The deck is the floor of a seated stage machine inside an inflated clear egg, in full view of the audience. Measured from its centre, x across and y to the rear, four leg tops stand below at (±425, ±540), each with a 13.5 mm pilot 4 mm high and an M10 thread; an 80 mm square post stands on top at (0, 40), its side brackets held by M8 screws at x = ±80, ±135 and ±190, y = 20, and its braces by M8 screws at x = ±20, y = -462 and 542. Aluminium box ribs, 30 mm wide, support it along x = ±390 and y = -430, 50 and 450, the load through the post is 1.4 kN, and every screw must go in from above because film closes the underside. The film is pinched between the leg tops and the deck and leaves a radius of 735 mm round it, the way in is a slit 950 mm long, and two decks are needed a year.

The ribs give the stiffness, so the deck can be a thin sheet: 5 mm of 6061-T6, which can be welded to aluminium ribs and polished afterwards. At 900 × 1,130 mm it reaches 25 mm past the legs' axes, weighs 13.7 kg and passes the slit narrow side first. The corners are rounded to 25 mm. They lie 712 mm from the centre, 23 mm from the film's wall, and have no point to cut it. But the film pinched on the leg tops touches the underside at each corner, and a sharp lower edge could cut it there. That edge is therefore rounded to 1 mm, all round.

Nobody can hold a nut below, and 5 mm of aluminium is little thread for M8. The ten screw places are therefore 10.5 mm holes for self-clinching steel nuts, pressed in before assembly. The nearest rib leaves nearly 9 mm beside a nut.

Four 14 mm holes drop over the pilots with 0.5 mm of play. The pilots are 4 mm high and the sheet is 5 mm thick, so the M10 washers clamp the sheet and not the pilots. Laser cutting makes the outline, and a router rounds its lower edge before the ribs are welded on; the nut seats are drilled to size.

CAD program (CadQuery, mm):

```python
"""Deck."""

import cadquery as cq

THIN = 5
LEG_X = 425
LEG_Y = 540  # from the centre to the legs' axes, front and rear
DECK_T = THIN
DECK_EDGE = 25
DECK_ROUND = 1  # of the lower edge, which the film touches at the corners
CAP_PILOT = (14, 4)
CLINCH = {4: (5.4, 0.9, 7.9, 2), 8: (10.5, 1.4, 12.7, 5.5)}  # self-clinching nuts: shank and body, each across and high
CELL = 40
POST = 2 * CELL
BRACE_REACH = 430
CLIP_HOLE = 32
GUSSET_BOLTS = (40, 95, 150)
GUSSET_BOLT_Y = CELL / 2
LEGS = [(x * LEG_X, y * LEG_Y) for y in (-1, 1) for x in (-1, 1)]
GUSSET_FEET = [(side * (POST / 2 + s), GUSSET_BOLT_Y) for side in (-1, 1) for s in GUSSET_BOLTS]
CLIP_FEET = [(x * CELL / 2, POST / 2 + way * (POST / 2 + BRACE_REACH + CLIP_HOLE)) for way in (-1, 1) for x in (-1, 1)]

result = (
    cq.Workplane("XY")
    .box(2 * (LEG_X + DECK_EDGE), 2 * (LEG_Y + DECK_EDGE), DECK_T, centered=(True, True, False))
    .edges("|Z")
    .fillet(DECK_EDGE)
    .faces("<Z")
    .edges()
    .fillet(DECK_ROUND)
    .faces(">Z")
    .workplane(origin=(0, 0, 0))
    .pushPoints(GUSSET_FEET + CLIP_FEET)
    .hole(CLINCH[8][0])
    .pushPoints(LEGS)
    .hole(CAP_PILOT[0])
)
```
